People on a raised platform clip a short restraint lanyard to its guard rail, so each corner between post and middle rail needs a fixed point. The post is upright steel tube, 34 mm outside with a 3 mm wall; the rail meets it square and is 27 mm outside with a 2.5 mm wall. A hook 25 mm across must pass through and must not slide off along the rail. The point has to hold a steady pull of 3 kN, though it isn't meant to arrest a fall. Nothing may snag sleeves. Four are fitted to every machine, 12,000 a year.

A bar across the corner makes a closed triangle with the two tubes, so a hook cannot slide away and no separate eye is needed. It is 12 mm round rod in S355, with no edges to snag a sleeve or cut a lanyard.

Both ends are mitred at 45° on the saw and welded, one to the post and one to the rail, 60 mm from the corner of the tubes' faces. The rod is then 85 mm long on its centre line. The opening passes a circle of 30 mm, enough for the 25 mm hook.

With its ends welded, 3 kN in the middle bends the rod with F·L/8 = 32 N m, which is 188 MPa against a yield of 355. The only work on the piece is two saw cuts, which suits 12,000 a year.

CAD program (OpenSCAD, mm):

```openscad
// Lanyard anchor. A lanyard anchor along x, mitred at both ends.

$fn = 96;

ANCHOR_D = 12;
ANCHOR_LEG = 60;

ANCHOR_L = norm([ANCHOR_LEG, ANCHOR_LEG]);

module mitre() {
    rotate([90, 0, 0])
        linear_extrude(height = 2 * ANCHOR_D, center = true)
            polygon([
                [0, -ANCHOR_L / 2],
                [ANCHOR_L, ANCHOR_L / 2],
                [-ANCHOR_L, ANCHOR_L / 2]
            ]);
}

module anchor() {
    intersection() {
        rotate([0, 90, 0])
            cylinder(d = ANCHOR_D, h = 2 * ANCHOR_L, center = true);
        mitre();
    }
}

anchor();
```
